Design the left side wall of a delivery robot's cargo box, 20 a year. The frame behind it is 600 long and 290 high, in 20 mm slotted profile for M5 slot nuts. From the wall's centre, rails run at y = ±135 and uprights stand at x = -290, 0 and 290. One screw at each corner joins the rail to a cross rail that runs away from the wall, but none joins the uprights to the rails. So the wall must hold the uprights in place and keep the frame square when sliding cargo hits an end, with about 300 N along this side.

End panels 1.2 mm thick lie on the frame's two ends, and their raw edges should be covered. Two lid hinges sit on the outside, with M5 screws into the top rail at x = ±160 and ±220, each resisting with 2.5 N m. The frame's corner screws at (±290, ±135) must stay reachable with a 3 mm hex key. The wall is in full view and in the rain.

As a shear web the wall has little to do: 300 N over 602 mm of 1 mm sheet is 0.5 MPa. What matters is how it grips the frame. At each corner two screws go into the rail and two into the upright, 20 and 40 mm from where their centrelines cross, so the sheet acts as a corner plate. The middle upright gets four screws at each end too, in a T, which halves the free width and lets 1 mm of 5052-H32 do. That makes 24 holes of 5.5 mm.

The sheet is 602.4 x 290, long enough to cover the edges of both end panels. Four more 5.5 mm holes take the hinge screws, which clamp the sheet between hinge and rail, so the hinge's torque goes into the profile.

Holes of 4.5 mm at the corners pass the hex key; two more at the middle upright stay empty. It is laser-cut flat and powder coated white.

The part in CadQuery (millimetres):

```python
"""Left panel."""

import cadquery as cq

PANEL, SIDE_T = 1.2, 1  # end panels, floor and deck; side panels, which have an upright in the middle
CLEAR = {3: 3.4, 4: 4.5, 5: 5.5, 6: 6.6, 8: 9}  # clearance holes, ISO 273
RAIL = 20
KEY_HOLE = 4.5
LENGTH = 600
RAIL_X = (LENGTH - RAIL) / 2
BOX_H = 290
PANEL_PITCH = 20
HINGE_X = 190
HINGE_PITCH = 60


def panel_screws(width, middle=False):
    """Two screws in the rail and two in the upright at each corner, and at the middle upright."""
    x, y = (width - RAIL) / 2, (BOX_H - RAIL) / 2
    spots = [spot for s in (-1, 1) for t in (-1, 1) for step in (PANEL_PITCH, 2 * PANEL_PITCH)
             for spot in ((s * (x - step), t * y), (s * x, t * (y - step)))]
    if middle:
        spots += [(s * PANEL_PITCH, t * y) for s in (-1, 1) for t in (-1, 1)]
        spots += [(0, t * (y - step)) for t in (-1, 1) for step in (PANEL_PITCH, 2 * PANEL_PITCH)]
    return spots


HINGE_SCREWS = [s * HINGE_X + t * HINGE_PITCH / 2 for s in (-1, 1) for t in (-1, 1)]
holes = [(x, (BOX_H - RAIL) / 2) for x in HINGE_SCREWS]

result = (
    cq.Workplane("XY")
    .box(LENGTH + 2 * PANEL, BOX_H, SIDE_T, centered=(True, True, False))
    .edges("|Z")
    .fillet(1)
    .faces(">Z")
    .workplane(origin=(0, 0, 0))
    .pushPoints(panel_screws(LENGTH, middle=True) + holes)
    .hole(CLEAR[5])
    .faces(">Z")
    .workplane(origin=(0, 0, 0))
    .rarray(RAIL_X, BOX_H - RAIL, 3, 2)
    .hole(KEY_HOLE)  # they stay empty; at the corners a key reaches the cross rails' screws
)
```
